This part carries three planets in a greased bicycle hub gear and passes 100 N m peak to the carrier above; 200,000 a year are needed. From its bottom face, the planets fill 2.9 to 12.1 mm, 11.8 mm across up to 8.5 and 17.1 above, on 4.97 x 14.1 mm pins 22.2 mm from the axis, which a split ring (bore 48.1, 0.8 thick) locks at 1.45 mm; a 35.3 mm sun stands inside up to 8.4, and 12 dogs, 3.5 wide and 40 across, rise 2.5 mm into the bottom. Above, it meets the upper carrier's 12 face splines (14.8 to 18 mm high, from 36 mm across outward), locked by a second such ring at 16.25; it also centres a sun's 24.94 mm spigot, which ends at 12.3, and a ring gear with a 57.2 mm bore from 12.6 to 14.85, whose thrust ring (bore 51.1) lies just above.

The pins load the cheeks with 100 / (3 x 0.0222) = 1.5 kN each, and the dogs and the journal wear, so I forge it in 16MnCr5, turn and mill it, and case-harden it.

The body is 52 mm across. That leaves 1.3 mm outside the 5 mm pin holes, which is thin, but the pins push mainly round the carrier, not outward. The holes are blind at 14.2 mm, so the pins cannot leave upward. Each window is 18 mm wide with 3 mm corners, whose 12 mm flat just takes the 11.8 mm step; a round pocket clears the corners for the larger one.

The 12 slots are 4 mm wide and keep that width out to 40 mm across, where the dogs end. A 57.05 mm journal gives the ring gear 0.15 mm of play. The splines have 0.06 mm a flank, and their chamfered tips start at 47.8 mm, so they spread the locking ring and hook behind it.

CAD program (FreeCAD, mm):

```python
"""Lower carrier."""

import math

import FreeCAD as App
import Part
from FreeCAD import Vector

planets, pin_circle = 3, 44.4
end_play = 0.1
edge = 0.3
corner_r = 0.5
carrier_d, window_w, window_r = 52, 18, 3
chamber_d, window_floor = 36, 15  # the suns' room, and how far the windows cut into it
pocket_d = 50  # the round pockets for the large planet steps
splines, spline_play = 12, 0.06  # face splines between the carriers
spline_half_gap = 90 / splines + math.degrees(spline_play / pin_circle)
joint_z, spline_h, joint_groove_z = 14.8, 3.2, 15.8
groove_w, carrier_groove_d = 0.9, 48.1  # one ring locks the splines together, one holds the lower pins
hook_d, hook_lead = 49.2, 0.7  # the splines' tips: their chamfers spread the ring, which closes behind them
pin_groove_z = 1
lower_window_z, lower_ledge_z, lower_roof_z = 2.8, 8.3, 12.2
lower_pocket_r = 38.5
journal_d, spline_root_d, lower_seat_d, pin_hole_top = 57.05, 50.6, 25, 14.2
clutch_slot_w, clutch_slot_d, clutch_slot_r, clutch_lead = 4, 42.6, 1.3, 0.4  # 12 splines for the dogs of the hub's clutch ring, which reach to 40 across
pin_d = 5

origin = Vector(0, 0, 0)
x_axis = Vector(1, 0, 0)
z_axis = Vector(0, 0, 1)


def polar(r, angle, z):
    return Vector(r * math.cos(math.radians(angle)), r * math.sin(math.radians(angle)), z)


def polygon_face(points):
    return Part.Face(Part.makePolygon(points + points[:1]))


def edges_along(shape, axis):
    return [e for e in shape.Edges if abs(e.tangentAt(e.FirstParameter).dot(axis)) > 0.999]


def around(tool, count, turn=0):
    """Copies of a tool, spread evenly about the z axis."""
    return [tool.rotated(origin, z_axis, turn + i * 360 / count) for i in range(count)]


def hoop(inner_d, outer_d, z, height):
    base = Vector(0, 0, z)
    return Part.makeCylinder(outer_d / 2, height, base).cut(Part.makeCylinder(inner_d / 2, height, base))


def spline_gaps(z, turn):
    """The gaps between a carrier's face splines, which have radial flanks."""
    half = spline_half_gap
    gap = polygon_face(
        [polar(d / 2, a, z) for d, a in ((chamber_d - 2, -half), (carrier_d + 2, -half), (carrier_d + 2, half), (chamber_d - 2, half))]
    ).extrude(Vector(0, 0, spline_h))
    return around(gap, splines, turn)


def windows(floor_z, ledge_z, roof_z, pocket_r):
    """The planets' windows: a slot for the small steps, and a round pocket over it for the large one."""
    window = Part.makeBox(
        carrier_d / 2 + 1 - window_floor, window_w, roof_z - floor_z, Vector(window_floor, -window_w / 2, floor_z)
    )
    window = window.makeFillet(window_r, edges_along(window, x_axis))
    pocket = Part.makeCylinder(pocket_d / 2, roof_z - ledge_z, Vector(pocket_r, 0, ledge_z))
    return around(window.fuse(pocket).removeSplitter(), planets)


top = joint_z + spline_h - end_play
profile = [
    (chamber_d / 2, clutch_lead),
    (chamber_d / 2 + clutch_lead, 0),
    (carrier_d / 2 - edge, 0),
    (carrier_d / 2, edge),
    (carrier_d / 2, lower_roof_z),
    (journal_d / 2, lower_roof_z),
    (journal_d / 2, joint_z - edge),
    (journal_d / 2 - edge, joint_z),
    (spline_root_d / 2, joint_z),
    (spline_root_d / 2, joint_groove_z),
    (hook_d / 2, joint_groove_z),
    (hook_d / 2, top - hook_lead),
    (hook_d / 2 - hook_lead, top),
    (chamber_d / 2, top),
    (chamber_d / 2, joint_z),
    (lower_seat_d / 2 + corner_r, joint_z),
    (lower_seat_d / 2, joint_z - corner_r),
    (lower_seat_d / 2, lower_roof_z),
    (chamber_d / 2, lower_roof_z),
]
part = polygon_face([Vector(r, 0, z) for r, z in profile]).revolve(origin, z_axis, 360)
for z in (pin_groove_z, joint_groove_z):
    part = part.cut(hoop(carrier_groove_d, journal_d, z, groove_w))
part = part.cut(spline_gaps(joint_z, 180 / splines)).removeSplitter()
part = part.cut(windows(lower_window_z, lower_ledge_z, lower_roof_z, lower_pocket_r)).removeSplitter()

slot_r = clutch_slot_d / 2 - clutch_slot_w
slot = Part.makeBox(
    2 * clutch_slot_w, clutch_slot_w, lower_window_z, Vector(slot_r - clutch_slot_w, -clutch_slot_w / 2, 0)
)
slot = slot.makeFillet(clutch_slot_r, edges_along(slot, z_axis))
part = part.cut(around(slot, splines, 180 / splines)).removeSplitter()

# a 45 degree lead-in with a round outer end; its inner end lies in the open chamber
lead_h = 2 * clutch_lead
lead_bottom = clutch_slot_w / 2 + clutch_lead
lead_top = lead_bottom - lead_h
lead_start = slot_r - clutch_slot_w / 2
lead_end = Vector(slot_r + clutch_slot_w / 2, 0, 0)
slot_lead = polygon_face([
    Vector(lead_start, -lead_bottom, 0),
    Vector(lead_start, lead_bottom, 0),
    Vector(lead_start, lead_top, lead_h),
    Vector(lead_start, -lead_top, lead_h),
]).extrude(Vector(clutch_slot_w, 0, 0))
round_end = Part.makeCone(lead_bottom, lead_top, lead_h, lead_end, z_axis, 180).rotated(lead_end, z_axis, -90)
slot_lead = slot_lead.fuse(round_end).removeSplitter()
part = part.cut(around(slot_lead, splines, 180 / splines)).removeSplitter()

pin = Part.makeCylinder(pin_d / 2, pin_hole_top, Vector(pin_circle / 2, 0, 0))
part = part.cut(around(pin, planets)).removeSplitter()

result = part
Part.show(result)
```
